- Inner skin of a vacuum oven's door. It holds the outer window pane in place and shields the door's painted shell from the hot inner pane behind it.
- Datum: the window's centre on the shell's inner face, seen from the front. The clear view is 264 x 248 mm, with 24 mm corners.
- The outer pane is 284 x 268 x 4 mm, between two sponge seals 3 mm thick, each to be squeezed to 2 mm.
- Eight M4 standoffs, 8 mm high, stand on the shell at (±80, ±140) and (±148, ±75).
- Four springs, 12 mm across, pass through at (±178, ±163.5). So does a latch nut, 30 mm across flats, 188 mm left and 29 mm up.
- An earth wire runs upright, 207 mm right, and twists as the door turns; keep 10 mm away. Its M4 stud and its clip sit on this part, 187 mm right, 134 and 89 mm up.
- The shell is 439 x 425 mm inside.
- 1,200 a year.

One sheet clamps the glass and sends heat back. Bright stainless 304, 1 mm thick, reflects well with no paint to suffer, and the earth wire's two studs weld straight to it. It is laser cut and folded.

On the 8 mm standoffs the sheet leaves exactly 2 + 4 + 2 mm for seal, glass and seal. The screws can be driven home and the seals still come out at the right squeeze. The window opening matches the clear view, so the sheet backs the seal over the full 10 mm that the glass laps.

All four edges are folded 8 mm toward the shell. They stiffen the thin sheet between its screws and end 1 mm short of the shell, so they do not lift it off the standoffs.

The outline is 407 x 370 mm, set 9.5 mm to the left. Its right edge stays 13 mm from the axis of the twisting earth wire. Holes of 16 mm clear the springs by 2 mm all round, and one of 38 mm clears the latch nut's corners.

CAD program (FreeCAD, mm):

```python
"""Door liner. Clamps the outer pane between its seals and throws the heat back.

The origin is the window's centre on the liner's front face, 8 mm behind the shell's inner face.
Seen from the front, x runs right, y down and z to the rear; the vector DOWN points along -z, toward the shell.
"""

import math

import FreeCAD as App
import Part
from FreeCAD import Vector

DOWN = Vector(0, 0, -1)
SIDES = (-1, 1)
HEIGHT = 438
FOOT_H = 32
MID_Z = FOOT_H + HEIGHT / 2
CHAMBER_X = 68
WINDOW_W, WINDOW_H, WINDOW_R = 264, 248, 24
LINER_GAP = 8
LINER_T = 1
LINER_W = 407
LINER_H = 370
LINER_X = -9.5
LINER_SCREWS = [(sx * x, sy * y) for x, y in ((80, 140), (148, 75)) for sx in SIDES for sy in SIDES]
PANE_W = 350
PANE_H = 321
POST_OUT = 3
PANE_CORNERS = [(1, 1, 0), (-1, 1, 90), (-1, -1, 180), (1, -1, 270)]
POSTS = [(sx * (PANE_W / 2 + POST_OUT), sy * (PANE_H / 2 + POST_OUT)) for sx, sy, _ in PANE_CORNERS]
SPRING_D = 12
LATCH_AT = (-120, 280)


def strip(web, height, t, r):
    """The section of a folded strip, r inside the bend."""
    c = r + t
    outer = c - c * math.sqrt(0.5)
    inner = c - r * math.sqrt(0.5)
    edges = [
        Part.LineSegment(Vector(web, 0, 0), Vector(c, 0, 0)),
        Part.Arc(Vector(c, 0, 0), Vector(outer, outer, 0), Vector(0, c, 0)),
        Part.LineSegment(Vector(0, c, 0), Vector(0, height, 0)),
        Part.LineSegment(Vector(0, height, 0), Vector(t, height, 0)),
        Part.LineSegment(Vector(t, height, 0), Vector(t, c, 0)),
        Part.Arc(Vector(t, c, 0), Vector(inner, inner, 0), Vector(c, t, 0)),
        Part.LineSegment(Vector(c, t, 0), Vector(web, t, 0)),
        Part.LineSegment(Vector(web, t, 0), Vector(web, 0, 0)),
    ]
    return Part.Face(Part.Wire([e.toShape() for e in edges]))


def fold(at, inward, leg):
    """The plane square to a bend, through the middle of its outer corner: x along the web, y along the leg."""
    return App.Placement(at, App.Rotation(inward, leg, inward.cross(leg)))


def flange(edge, length, height, t, r=None):
    """A square bend and its leg; the web ends r + t short of the corner."""
    r = r or t
    bent = strip(r + 1.5 * t, height, t, r).extrude(Vector(0, 0, length))
    bent.translate(Vector(0, 0, -length / 2))
    return bent.transformed(edge.toMatrix())


def on_door(xz):
    return (xz[0] - CHAMBER_X, MID_Z - xz[1])


t = LINER_T
web_w, web_h = LINER_W - 4 * t, LINER_H - 4 * t
liner = Part.makeBox(web_w, web_h, t, Vector(LINER_X - web_w / 2, -web_h / 2, 0))

window = Part.makeBox(WINDOW_W, WINDOW_H, t, Vector(-WINDOW_W / 2, -WINDOW_H / 2, 0))
window = window.makeFillet(WINDOW_R, [e for e in window.Edges if e.BoundBox.ZLength > t / 2])
cuts = [window]
for places, d in ((LINER_SCREWS, 5), (POSTS, SPRING_D + 4), ([on_door(LATCH_AT)], 38)):
    for x, y in places:
        cuts.append(Part.makeCylinder(d / 2, t, Vector(x, y, 0)))
liner = liner.cut(cuts)

flanges = []
for s in SIDES:
    flanges.append(flange(fold(Vector(LINER_X + s * LINER_W / 2, 0, t), Vector(-s, 0, 0), DOWN), web_h - 1, LINER_GAP, t))
    flanges.append(flange(fold(Vector(LINER_X, s * LINER_H / 2, t), Vector(0, -s, 0), DOWN), web_w - 1, LINER_GAP, t))
liner = liner.multiFuse(flanges).removeSplitter()

result = liner
Part.show(result)
```
